This is the shell of a caliper's read head, pushed by the thumb with up to 50 N. From the closed jaw face (x), the beam's centreline (y) and its front (z), it covers a slider 58.7 mm long and 24.8 mm wide reaching back to z = −8 mm, whose jaw, beam and lips (to z = 1.5 mm) pass out, and clamps a board with its top at z = 1 mm by 1.7 mm screws at x = 6 and 39.5 mm and 1.4 mm screws at x = 22.8 mm, all at y = ±10.2 mm. It holds a 34 × 15.6 × 2.8 mm display centred at x = 20.9 mm, keys of 5.4 × 2.3 mm at (15.6, ±11) and (30, −11), a cell drawer 22.4 × 4.2 mm entering from the right above z = 3.5 mm, with a 20 mm cell centred at x = 49 mm, and a data plug 6 × 1.2 mm entering from the top at x = 50 mm, where a cover 10 mm wide otherwise closes the opening, its two prongs snapped into the plug's socket; 200,000 a year, at most 18 mm deep.

ABS, injection moulded with walls mostly 1.4 mm thick, gives a clean face and takes thread-forming screws. The shell is 17.2 mm deep and opens at the back, where keys, display and board are loaded.

Six bosses, 3.8 mm across and joined to the walls, reach down to the board and clamp it. Ribs form the display pocket; the end rib also stops the cell and is slotted for a contact. Short ribs beside each key keep its feet from spreading.

A side core moulds the drawer's tunnel through the right end, above two shelves. The upper shelf roofs the data socket, and two cheeks 6.4 mm apart guide the plug.

The lower edge swells out toward the rear as a thumb rest with eleven shallow grooves, and is hollow behind to avoid a thick lump. The window has a 0.25 mm deep recess round it for a protective film.

The part in CadQuery (millimetres):

```python
"""Housing."""

from math import copysign, radians, tan
import cadquery as cq

DRAFT = 0.5
FIT, PLAY = 0.1, 0.25  # clearance a side: between mouldings at rest, and round what moves or is cut
BEAM_W = 16
EDGE = BEAM_W / 2
JAW_W = 13.6
RELIEF = 0.6
SLIDER_L = 58.7
BACK_Z = -8
GUIDE_PLAY = 0.2  # the beam's play in the slider, front to back, in all
LIP_Z = GUIDE_PLAY / 2
LIP_L, LIP_Y0, LIP_Y1, LIP_TOP = 3, 6.7, 10.5, 1.5  # four lips reach over the beam's rims
LIP_XS = (RELIEF + LIP_L / 2, SLIDER_L - LIP_L / 2)
RAIL_Z = LIP_Z + FIT  # the board lies on the rails, clear of the beam
SCREW_Y = 10.2
PILOT = 0.8
CASE_SCREW_D = 1.7
CASE_SCREW_XS = (6, 39.5)
BOARD_SCREW_D = 1.4
BOARD_SCREW_X = 22.8
BOSS_D = 3.8  # the housing's bosses, for both sizes
CASE_SCREWS = [(x, y) for x in CASE_SCREW_XS for y in (-SCREW_Y, SCREW_Y)]
BOARD_SCREWS = [(BOARD_SCREW_X, y) for y in (-SCREW_Y, SCREW_Y)]
SCREW_SETS = ((CASE_SCREWS, CASE_SCREW_D), (BOARD_SCREWS, BOARD_SCREW_D))
HEAD_X0, HEAD_X1, HEAD_Y, HEAD_R = 1, 60.5, 14, 3  # the left end is the rule's index
FACE_Z, WALL, FACE_R = 9.2, 1.4, 0.8  # the front face's height above the beam's front, the wall, and the face's edge radius
CEILING_Z = FACE_Z - WALL
ROOM_X0, ROOM_X1, ROOM_Y = HEAD_X0 + WALL, HEAD_X1 - WALL, HEAD_Y - WALL
BROW_Y, DIP = 15, (18.5, 21, 40.5, 43)  # the top edge is raised at both ends
CHAMFER_Y = 12.7  # the top edge's bevel begins here
THUMB, THUMB_R = [(36.2, -HEAD_Y), (38.2, -15.6), (48, -18.4), (HEAD_X1, -20.2)], 5.5
THUMB_RIBS, THUMB_GROOVE_R, THUMB_GROOVE_DEPTH = 11, 0.7, 0.25
THUMB_CORE = [(43, -HEAD_Y), (43, -15.5), (50, -17.2), (56, -17.8), (58.9, -15.6), (58.9, -HEAD_Y)]
WINDOW_X, WINDOW_Y, WINDOW_L, WINDOW_H = 20.9, 1, 30.6, 11.5
FILM_T, FILM_LAP = 0.25, 1.4
RIB_T, RIB_Z = 1.1, 2.6  # ribs, and the rim of the display pocket
KEY_L = 5.4
KEY_W = 2.3
KEY_R = 0.7
KEYS = {"Unit key": (15.6, 11), "Power key": (15.6, -11), "Zero key": (30, -11)}
KEY_BODY_W = 2.6
KEY_SPAN = 10.6
BOARD_T = 0.8
BOARD_TOP = RAIL_Z + BOARD_T
LCD_L = 34
LCD_Y0 = -7.7
LCD_Y1 = 7.9
LCD_Z = CEILING_Z - 0.5
CELL_H = 3.2
CELL_X, CELL_Z = 49, CEILING_Z - CELL_H
TRAY_R = 11.2
TRAY_T = 1
TRAY_Z = CELL_Z - FIT - TRAY_T
SHELF_X0, SHELF_X1, SHELF_Y, SHELF_T = 43.5, 56.3, 7.5, 1  # the drawer runs on two shelves
SHELF_Z = TRAY_Z - FIT - SHELF_T
PORT_X = 50
PORT_W = 10
PORT_SEAM = 0.4
PORT_Y = ROOM_Y - FIT
SOCKET_Y, SOCKET_W = 7.6, 6.4  # a socket guides the plug over the pads
PRONG_Z = BOARD_TOP + FIT
SLOT_W = 3.8
DIE_R = 1


def level(z, x=0, y=0):
    return cq.Workplane("XY", origin=(x, y, z))


def spread(length):
    """How far a drafted side leans over a length."""
    return abs(length) * tan(radians(DRAFT))


def drafted(x0, x1, y0, y1, z0, z1):
    """A block between its sides at z0, which narrows by the draft toward z1."""
    return (
        level(z0, (x0 + x1) / 2, (y0 + y1) / 2)
        .rect(abs(x1 - x0), abs(y1 - y0))
        .extrude(z1 - z0, taper=DRAFT)
    )


def flared(x0, x1, y0, y1, z0, z1):
    """A block between its sides at z0, which widens by the draft toward z1."""
    more = spread(z1 - z0)
    return drafted(x0 - more, x1 + more, y0 - more, y1 + more, z1, z0)


def rounded(x, y, length, width, radius, z0, z1, taper):
    """A drafted block with rounded corners."""
    sketch = cq.Sketch().rect(length, width).vertices().fillet(radius)
    return level(z0, x, y).placeSketch(sketch).extrude(z1 - z0, taper=taper)


def thumb_outline():
    """The thumb rest, with its slanted side drawn on into the body."""
    (x0, y0), (x1, y1) = THUMB[:2]
    root = (x0 + 2.5 * (x0 - x1), y0 + 2.5 * (y0 - y1))
    wire = (
        cq.Workplane("XY")
        .moveTo(HEAD_X1, root[1])
        .lineTo(*root)
        .lineTo(*THUMB[1])
        .threePointArc(THUMB[2], THUMB[3])
        .close()
        .val()
    )
    return (
        cq.Sketch()
        .face(wire)
        .vertices(cq.selectors.NearestToPointSelector((x1, y1, 0)))
        .fillet(HEAD_R)
        .reset()
        .vertices("<Y")
        .fillet(THUMB_R)
        .reset()
    )


def brow_dip():
    """What lies between the raised ends of the top edge."""
    top = 2 * BROW_Y - HEAD_Y
    left, right = 2 * DIP[0] - DIP[1], 2 * DIP[3] - DIP[2]
    return (
        level(FACE_Z)
        .polyline([(DIP[1], HEAD_Y), (DIP[2], HEAD_Y), (right, top), (right, top + 2), (left, top + 2), (left, top)])
        .close()
        .offset2D(spread(FACE_Z - BACK_Z), "intersection")
        .extrude(BACK_Z - FACE_Z, taper=DRAFT)
    )


def brow_bevel():
    """What the bevel along the top edge takes off."""
    return (
        cq.Workplane("YZ")
        .polyline([(CHAMFER_Y - 1, FACE_Z + 1), (CHAMFER_Y + 4, FACE_Z - 4), (CHAMFER_Y + 4, FACE_Z + 1)])
        .close()
        .extrude(HEAD_X1)
    )


def drawer_tunnel(past=1):
    # A side core forms the drawer's way through the end wall and over the shelves
    start, end = SHELF_X0 - 1, HEAD_X1 + past
    more = spread(end - start)
    z0, z1 = TRAY_Z - FIT, CEILING_Z
    return (
        cq.Workplane("YZ", origin=(end, 0, (z0 + z1) / 2))
        .rect(2 * (TRAY_R + FIT + more), z1 - z0 + 2 * more)
        .extrude(start - end, taper=DRAFT)
    )


def housing_notches():
    """Openings in the skirt for the slider's jaws, its front lips and the beam."""
    top = RAIL_Z + PLAY
    notches = (
        drafted(0, ROOM_X0 + 1, -HEAD_Y - 1, ROOM_Y, BACK_Z, top)
        .union(drafted(0, JAW_W + 2 * PLAY, -HEAD_Y - 1, -ROOM_Y + 1, BACK_Z, top))
        .union(drafted(ROOM_X1 - 1, HEAD_X1 + 1, -EDGE - 0.6, EDGE + 0.6, BACK_Z, top))
    )
    reach = LIP_L / 2 + PLAY
    for x in LIP_XS:
        for side in (-1, 1):
            notches = notches.union(
                drafted(x - reach, x + reach, side * (LIP_Y0 - PLAY), side * (LIP_Y1 + PLAY), RAIL_Z, LIP_TOP + PLAY)
            )
    return notches


def port_notch():
    reach = PORT_W / 2 + PORT_SEAM
    return flared(PORT_X - reach, PORT_X + reach, PORT_Y, BROW_Y + 1, BACK_Z, FACE_Z)


head = (
    cq.Sketch()
    .rect(HEAD_X1 - HEAD_X0, BROW_Y + HEAD_Y)
    .vertices(">Y")
    .fillet(HEAD_R)
    .reset()
    .vertices("<X and <Y")
    .fillet(1.5)
    .reset()
)
thumb = thumb_outline()
housing = (
    level(BACK_Z, (HEAD_X0 + HEAD_X1) / 2, (BROW_Y - HEAD_Y) / 2)
    .placeSketch(head)
    .extrude(FACE_Z - BACK_Z, taper=DRAFT)
    .union(level(BACK_Z).placeSketch(thumb).extrude(FACE_Z - BACK_Z, taper=DRAFT))
    .faces(">Z")
    .edges()
    .fillet(FACE_R)
    .cut(brow_dip())
    .cut(brow_bevel())
)

# Grooves of the thumb rest
rim = cq.Wire.assembleEdges(
    [edge for face in thumb for edge in face.Edges() if edge.Center().y < THUMB[1][1] - 0.5]
)
grooves = []
for u in [(i + 0.5) / THUMB_RIBS for i in range(THUMB_RIBS)]:
    tangent = rim.tangentAt(u)
    normal = cq.Vector(-tangent.y, tangent.x, 0)
    center = rim.positionAt(u) - normal * copysign(THUMB_GROOVE_R - THUMB_GROOVE_DEPTH, normal.y)
    grooves.append((center.x, center.y))
housing = housing.cut(
    level(BACK_Z).pushPoints(grooves).circle(THUMB_GROOVE_R).extrude(FACE_Z - BACK_Z + 1, taper=-DRAFT)
)

# The room inside, and the core of the thumb rest
core = cq.Sketch().polygon([*THUMB_CORE, THUMB_CORE[0]]).vertices().fillet(0.6)
housing = (
    housing.cut(level(BACK_Z).placeSketch(core).extrude(CEILING_Z - BACK_Z, taper=DRAFT))
    .cut(drafted(ROOM_X0, ROOM_X1, -ROOM_Y, ROOM_Y, BACK_Z, CEILING_Z))
    .cut(housing_notches())
)

# Screw bosses, joined to the walls
housing = housing.union(
    level(CEILING_Z)
    .pushPoints([(x, y + copysign(WALL / 2, y)) for x, y in CASE_SCREWS + BOARD_SCREWS])
    .slot2D(WALL + BOSS_D, BOSS_D, 90)
    .extrude(BOARD_TOP - CEILING_Z, taper=DRAFT)
)

# Display pocket; its end rib stops the cell, and is slotted for the plus contact
pocket_x0, pocket_x1 = WINDOW_X - LCD_L / 2 - FIT, WINDOW_X + LCD_L / 2 + FIT
pocket_y0, pocket_y1 = LCD_Y0 - PLAY, LCD_Y1 + PLAY
pocket = (
    drafted(ROOM_X0 - 0.5, pocket_x1 + RIB_T, pocket_y0 - RIB_T, pocket_y1 + RIB_T, CEILING_Z, RIB_Z)
    .cut(flared(pocket_x0, pocket_x1, pocket_y0, pocket_y1, CEILING_Z, RIB_Z))
    .cut(flared(WINDOW_X, CELL_X, -SLOT_W / 2, SLOT_W / 2, CEILING_Z, RIB_Z))
)
bed_x0, bed_x1 = ROOM_X0 - 0.5, WINDOW_X + LCD_L / 2 + PLAY
bed = (
    level(CEILING_Z, (bed_x0 + bed_x1) / 2, (LCD_Y0 + LCD_Y1) / 2)
    .rect(bed_x1 - bed_x0, LCD_Y1 - LCD_Y0 + 1)
    .extrude(LCD_Z - CEILING_Z)
)
housing = housing.union(pocket).union(bed)

# Ribs at both ends of each key keep its feet from spreading
housing = housing.union(
    level(CEILING_Z)
    .pushPoints([(x + side * (KEY_SPAN + RIB_T) / 2, y) for x, y in KEYS.values() for side in (-1, 1)])
    .rect(RIB_T, KEY_BODY_W + 1.6)
    .extrude(BOARD_TOP + FIT - CEILING_Z, taper=DRAFT)
)

# Shelves for the cell drawer; the upper one roofs the data socket, whose two cheeks flank the board's pads
for side in (-1, 1):
    housing = housing.union(
        drafted(SHELF_X0, SHELF_X1, side * SHELF_Y, side * (ROOM_Y + 0.5), CEILING_Z, SHELF_Z)
    )
for side in (-1, 1):
    housing = housing.union(
        drafted(
            PORT_X + side * SOCKET_W / 2,
            PORT_X + side * (SOCKET_W / 2 + RIB_T),
            SOCKET_Y,
            ROOM_Y,
            SHELF_Z,
            PRONG_Z,
        )
    )
housing = housing.cut(port_notch()).cut(drawer_tunnel())

# Pilots for the thread-forming screws
for screws, d in SCREW_SETS:
    housing = housing.cut(
        level(BOARD_TOP).pushPoints(screws).circle(PILOT * d / 2).extrude(CEILING_Z - BOARD_TOP, taper=DRAFT)
    )

# Window, its film's recess and the key holes
film_more = 2 * (FILM_LAP + PLAY)
housing = housing.cut(
    rounded(
        WINDOW_X, WINDOW_Y, WINDOW_L + film_more, WINDOW_H + film_more, DIE_R, FACE_Z, FACE_Z - FILM_T, DRAFT
    )
).cut(rounded(WINDOW_X, WINDOW_Y, WINDOW_L, WINDOW_H, 0.5, LCD_Z, FACE_Z, -DRAFT))
for x, y in KEYS.values():
    housing = housing.cut(
        rounded(x, y, KEY_L + 2 * PLAY, KEY_W + 2 * PLAY, KEY_R + PLAY, LCD_Z, FACE_Z, -DRAFT)
    )

result = housing
```
